This plate carries the glass that a 3D printer prints on, and spreads the heat under it.

- Above it lies a loose glass pane, 305 x 305 x 3 mm, which must rest flat with nothing standing proud.
- Below it a self-adhesive heater mat of the same outline, notched round the screws, is glued on, giving 250 W.
- It hangs on four M3 countersunk screws, 90°, heads 6.7 mm across, on a 290 mm square about its middle. Springs below them allow levelling.
- The print weighs up to 2 kg, and the bed runs at up to 100 °C.
- The plate rides up and down with the bed, so its mass counts.
- One plate is needed a year.

Heat must even out between the mat's wires and the glass, so the plate is aluminium, and it has the glass's own outline, 305 x 305.

Thickness balances mass against sag. At 3 mm it weighs 305 × 305 × 3 mm³ × 2.7 g/cm³ = 0.75 kg. Held at its corners, with 20 N spread over it and the glass sharing the load, it sags about 0.026 × 20 N × (290 mm)² / 327,000 N mm = 0.13 mm, and more under a narrow print in the middle. That builds up slowly as the print grows, so the layers follow it.

Plate, glass and mat weigh 0.75 + 0.63 + 0.21 = 1.6 kg themselves, and by the same sum sag about 0.1 mm before the print starts. The first layer is 0.2 mm thick, so the corners are levelled 0.05 mm closer to the nozzle than that, and the middle then lies 0.05 mm farther from it.

Three millimetres also takes the screw heads: a countersink 6.8 across is 1.7 deep and leaves 1.3 of straight hole below. The heads end just under the surface and the glass lies flat.

The outline is laser cut with 2 mm corner radii. The holes are drilled and countersunk afterwards, since the laser can't make the cone.

The part in CadQuery (millimetres):

```python
"""Bed plate."""

import cadquery as cq

M3_HOLE = 3.4
GLASS = 305
PLATE_T = 3
LEVEL_OUT = 145
LEVEL_HEAD = 6.8

result = (
    cq.Workplane("XY")
    .rect(GLASS, GLASS)
    .extrude(PLATE_T)
    .edges("|Z")
    .fillet(2)
    .faces(">Z")
    .workplane(origin=(0, 0, PLATE_T))
    .rarray(2 * LEVEL_OUT, 2 * LEVEL_OUT, 2, 2)
    .cskHole(M3_HOLE, LEVEL_HEAD, 90)
)
```
